A servo motor drives a strain wave gear in a closed case. This part joins motor and case and holds them on one axis. Distances count from the case's rear face.

- Case: a 62 mm bore through a 7 mm floor, with four M5 threads on 70 mm around it.
- Motor: 60 mm square flange, 80 mm over its corners; pilot 50 mm across, 3 mm high; four holes for M5 on 70 mm. Its face must stand 4.2 mm behind the case, which sets the gear's position on the shaft.
- The gear's wave generator, 60.6 mm across, is fixed on the shaft after this part and goes into the case with the motor. Inside, turning parts wider than 25 mm begin 8 mm in front of the case's rear face.
- Outside there is room for 83 mm across.
- Load: 1.27 N m and a motor of 1.5 kg.
- Grease must stay in the case.
- Each table has two such drives: 600 a year.

The case's bore has to pass a 60.6 mm wave generator, yet the motor's pilot is only 50 mm. This ring fills the difference. Its 61.98 mm spigot fits the case and its 50 mm bore takes the pilot. Both are turned in one chucking, so the motor shaft lines up with the gear.

The flange is 4.2 mm thick, exactly the distance at which the motor must stand. At 82 mm across it supports the motor's flange out to its corners.

The spigot is 6 mm long. It carries an O-ring groove in the middle and ends 2 mm short of the gear's wide turning parts. The 2 mm cord is squeezed into 1.5 mm and seals the spigot; sealant closes the motor's face. The case's M5 threads go right through its floor and so bypass the O-ring: the motor's screws go in with threadlocker, which seals them.

Four 5.5 mm holes let the motor's screws pass straight into the case, so the ring is simply clamped between the two and needs no threads. With 1.27 N m and 1.5 kg to carry, 6061-T6 aluminium is ample and quick to turn.

The part in CadQuery (millimetres):

```python
"""Motor adapter."""

import cadquery as cq

FIT = 0.02
CLEAR = {3: 3.4, 4: 4.5, 5: 5.5, 6: 6.6, 25: 25.5}
THIN_CORD = 1.5
CORD = 2
THICK_CORD = 3
GROOVE = {THIN_CORD: (2, 1.2), CORD: (2.7, 1.5), THICK_CORD: (4, 2.55)}  # width and depth, for 15 to 25 % of squeeze
FLOOR_D = 62
FLOOR_T = 7
SPLINE_Z = -23.5
SPLINE_W = 10
WAVE_HUB = 5.2
CASE_REAR = SPLINE_Z - SPLINE_W - FLOOR_T
MOTOR_PILOT = 50
MOTOR_PCD = 70
WAVE_OFF = 6
MOTOR_Z = SPLINE_Z - SPLINE_W - WAVE_HUB - WAVE_OFF
ADAPTER_D, ADAPTER_T, ADAPTER_SPIGOT = 82, CASE_REAR - MOTOR_Z, 6
MOTOR_SCREWS = 4
MOTOR_START = 45


def tube(inner, outer, z0, z1):
    return cq.Workplane("XY", origin=(0, 0, z0)).circle(outer / 2).circle(inner / 2).extrude(z1 - z0)


def ring_groove(bore, z, cord=CORD):
    width, depth = GROOVE[cord]
    return tube(bore - 2 * depth, bore + 1, z - width / 2, z + width / 2)


adapter = (
    tube(MOTOR_PILOT, ADAPTER_D, -ADAPTER_T, 0)
    .union(tube(MOTOR_PILOT, FLOOR_D - FIT, 0, ADAPTER_SPIGOT))
    .edges("%CIRCLE").edges(cq.selectors.RadiusNthSelector(-1)).chamfer(0.4)
    .edges("%CIRCLE").edges(cq.selectors.RadiusNthSelector(0)).chamfer(0.4)
    .faces(">Z").edges(cq.selectors.RadiusNthSelector(-1)).chamfer(0.5)
    .cut(ring_groove(FLOOR_D, ADAPTER_SPIGOT / 2))
)

screws = (
    cq.Workplane("XY", origin=(0, 0, -ADAPTER_T - 1))
    .polarArray(MOTOR_PCD / 2, MOTOR_START, 360, MOTOR_SCREWS)
    .circle(CLEAR[5] / 2)
    .extrude(ADAPTER_T + ADAPTER_SPIGOT + 2)
)

result = adapter.cut(screws)
```
